The floor frame of a rehabilitation robot has two side rails of 40 mm slotted profile, 760 mm apart between centres, and this part ties them together and carries the column's foot plate. It lies on top of the rails and is held at each end by two M8 screws, 40 mm apart along the rail; the foot plate is held by M8 screws in one or both of two rows, 20 mm either side of the part's middle line and 62 mm either side of its centre. A leaning patient puts up to 2.2 kN down on the middle 80 mm, the stand may be 900 mm wide at most, and 20 are needed a year.

The part is a beam on two supports with screws along its top, so I take 80 × 40 mm slotted 6063 profile, laid flat. Its two upper slots are 40 mm apart and give both rows for the foot plate without a drilled hole.

Sawn to 800 mm, it ends flush with the outer sides of the rails. Four 9 mm holes go right through, 20 mm from each end, on the lines of the slots, so each M8 screw reaches the rail below.

With 1.1 kN at each support, the bending moment in the middle is 1,100 × 0.36 = 396 N m. The section modulus is about 13 cm³, which gives some 31 MPa. That is low for 6063-T6. Stiffness is another matter: with a second moment of area of 26 cm⁴ and 70 GPa, the middle sags 2,200 × 760³ / (48 × 70,000 × 260,000) = 1.1 mm. The column's foot therefore dips by about that much when the patient leans hardest, and springs back. I accept this, as no limit is set on it. Sawing and four holes are all the work.

CAD program (FreeCAD, mm):

```python
"""Cross member. z runs along it from one end, and y points up as it lies on the rails."""

import FreeCAD as App
import Part
from FreeCAD import Vector

CLEAR = {2: 2.4, 2.5: 2.9, 3: 3.4, 4: 4.5, 5: 5.5, 6: 6.6, 8: 9}  # ISO 273 medium
CELL = 40
SLOT = 8.2
SLOT_LIP = 4.5
SLOT_DEEP = 12.2
SLOT_WIDE = 20
CORE_HOLE = 6.8
FLOOR_W = 800


def outline(points):
    """A face through points (u, v)."""
    corners = [Vector(u, v, 0) for u, v in points]
    return Part.Face(Part.makePolygon([*corners, corners[0]]))


def cores(nx, ny):
    return [((i - (nx - 1) / 2) * CELL, (j - (ny - 1) / 2) * CELL) for i in range(nx) for j in range(ny)]


def profile_outlines(nx, ny):
    """A profile of nx by ny cells: its outline, and those of its hollows."""
    half = [(SLOT / 2, 0), (SLOT / 2, SLOT_LIP), (SLOT_WIDE / 2, SLOT_LIP), (SLOT_WIDE / 2, SLOT_LIP + 2), (SLOT_WIDE / 2 - SLOT_DEEP + SLOT_LIP + 2, SLOT_DEEP)]
    groove, points = [*((-u, v) for u, v in half), *half[::-1]], []
    for k, (along, across) in enumerate([(nx, ny), (ny, nx)] * 2):
        side = [((i - (along - 1) / 2) * CELL + u, v - across * CELL / 2) for i in range(along) for u, v in groove] + [(along * CELL / 2 - 2, -across * CELL / 2), (along * CELL / 2, 2 - across * CELL / 2)]
        points += [[(u, v), (-v, u), (-u, -v), (v, -u)][k] for u, v in side]
    if nx == ny == 1:
        return points, []
    arm = [(12, 5), (12, 7), (4, 15), (4, 16.5)] if ny == 1 else [(36.5, 4), (35, 4), (27, 12), (12, 12), (12, 27), (4, 35), (4, 36.5)]
    quarter = [*arm, *((-u, v) for u, v in arm[::-1])]
    return points, [[*quarter, *((-u, -v) for u, v in quarter)]]


def profile(nx, ny, length):
    """A length of profile along z."""
    points, hollows = profile_outlines(nx, ny)
    along = Vector(0, 0, length)
    cuts = [outline(hollow).extrude(along) for hollow in hollows]
    cuts += [Part.makeCylinder(CORE_HOLE / 2, length, Vector(x, y, 0)) for x, y in cores(nx, ny)]
    return outline(points).extrude(along).cut(cuts)


def make_cross_member():
    # The holes run along y, with their seams towards z, in the open slots
    upright = App.Rotation(Vector(0, 0, 1), Vector(1, 0, 0), Vector(0, 1, 0), "ZXY")
    holes = []
    for x, _ in cores(2, 1):
        for z in (CELL / 2, FLOOR_W - CELL / 2):
            hole = Part.makeCylinder(CLEAR[8] / 2, 2 * CELL)
            hole.Placement = App.Placement(Vector(x, -CELL, z), upright)
            holes.append(hole)
    return profile(2, 1, FLOOR_W).cut(holes)


result = make_cross_member()
Part.show(result)
```
